After a hoist motor's stator is wound, each slot must be shut so that no wire can work its way into the 0.35 mm air gap. There are 24 slots, hence 288,000 pieces a year.

The core is 86 long. A slot opens to the bore through a mouth 2.4 wide, between tooth tips 1 mm thick. Behind them, at 41 mm from the axis, it is 5.6 wide, and it widens outward. The wires lie in a film liner that stands 2 mm out of the core at each end. It is open toward the bore, and its edges stop 1 mm behind the tooth tips.

The piece is pushed in from the end, over the wires, and the whole stator is then dipped in varnish and baked. The winding may reach 130 °C. Leave as much of the slot as you can for copper.

The tooth tips form a ledge 1.6 wide on each side of the mouth, so a plain flat strip resting on them shuts the slot. At this number it should need no forming: I saw it from glass-epoxy strip, which insulates, stands the winding's heat and bonds to the varnish.

- The width is 5.4, which is 0.2 less than the slot's own just behind the tips. The slot widens outward, so the wires press the strip onto its ledge. At the full 5.6 it would have no play there: the slot widens by only 0.25 for each millimetre outward, so a strip sawn 0.1 too wide would stick 0.4 short of the ledge. A width of 5.4 leaves 0.1 on each side and still covers 1.5 of each ledge.
- It is 1 mm thick. That is stiff enough to be pushed 90 mm along the slot and takes only the slot's narrowest millimetre from the copper.
- The length is 90: the core and 2 mm at each end, level with the liner. The wires so stay covered where they leave the steel.

The model, in build123d:

```python
"""Slot wedge."""

from build123d import *

STACK = 86
SLOT_FOOT = (41, 2.8)
LINER_CUFF = 2
WEDGE_T = 1
WEDGE_PLAY = 0.1  # on each side, at the ledge
ADD = Mode.ADD


def oblong(x0, x1, y0, y1, r=0):
    with BuildSketch() as sketch:
        with Locations(((x0 + x1) / 2, (y0 + y1) / 2)):
            Rectangle(abs(x1 - x0), abs(y1 - y0))
        if r:
            fillet(sketch.vertices(), r)
    return sketch.sketch


def prism(sketch, start, end, mode=ADD, draft=0, on=Plane.XY):
    """Extrudes a sketch from start to end; with draft it narrows on the way."""
    faces = [face if face.normal_at().Z > 0 else -face for face in sketch.faces()]
    body = extrude(faces, abs(end - start), taper=draft, mode=Mode.PRIVATE)
    if end < start:
        body = body.mirror(Plane.XY)
    add(body.moved(on.offset(start).location), mode=mode)


with BuildPart() as part:
    half = SLOT_FOOT[1] - WEDGE_PLAY
    prism(oblong(SLOT_FOOT[0], SLOT_FOOT[0] + WEDGE_T, -half, half), -LINER_CUFF, STACK + LINER_CUFF)

result = part.part
```
